A sprung pin keeps a connector's gland nut from working loose. It clicks over notches in the shell as the nut is tightened. Heights are from the nut's lip, inwards.

- Bush in the nut: bore 1.9 mm, from 2.5 to 7.5. Pin and bush must stay together, with the pin free to slide.
- Spring: 2.3 mm outside, 1.7 inside, in a 2.7 mm bore; it pushes on the pin's inner end, at about 9.5 when the pin is level with the lip.
- Shell notches: 1.4 deep. The pin should stand out 1.2 mm into them, and be able to go back level with the lip.
- Release: a screwdriver blade reaches the pin through a notch in the nut's rim, 4.2 wide, between 0 and 2.5.
- Side load from a notch wall: 43 N.
- Wet, outdoors. 25,000 a year.

The side load acts 3.1 mm from the bush and bends the pin. At 1.8 mm diameter that gives about 235 MPa, so I head the pin cold from 304 stainless wire and leave it unannealed to keep the strength of the cold work. It also resists the wet.

A collar, 3.8 mm wide and 0.6 mm thick, lies just below the bush, inside the rim's notch. The blade lifts the pin by it, and it stops the pin 0.2 mm after it has gone level with the lip.

The pin is 9.5 mm long. Its tail is upset to 2.4 mm once the bush is on, so the two become one unit that cannot be lost. The tail sits 1.2 mm behind the bush when the pin is level, which sets the stroke. It also gives the spring its seat. A small chamfer leads the tip into the notches.

The part in CadQuery (millimetres):

```python
"""Lock pin. Its tail is upset behind the bush."""

import cadquery as cq

PLAY = 0.2
LOCK_D = 1.8
LOCK_COLLAR = 3.8
LOCK_COLLAR_T = 0.6
BUSH_Z = 2.5
LOCK_STROKE = 1.2
BUSH_L = 5
LOCK_HEAD = 2.4
LOCK_HEAD_H = 0.8
LOCK_L = BUSH_Z + BUSH_L + LOCK_STROKE + LOCK_HEAD_H


def lock_pin_blank(length):
    collar = (
        cq.Workplane("XY", origin=(0, 0, BUSH_Z - PLAY - LOCK_COLLAR_T))
        .circle(LOCK_COLLAR / 2)
        .extrude(LOCK_COLLAR_T)
    )
    return (
        cq.Workplane("XY")
        .circle(LOCK_D / 2)
        .extrude(length)
        .faces("<Z")
        .edges()
        .chamfer(PLAY)
        .union(collar)
    )


head = (
    cq.Workplane("XY", origin=(0, 0, LOCK_L - LOCK_HEAD_H))
    .circle(LOCK_HEAD / 2)
    .extrude(LOCK_HEAD_H)
)

result = lock_pin_blank(LOCK_L).union(head)
```
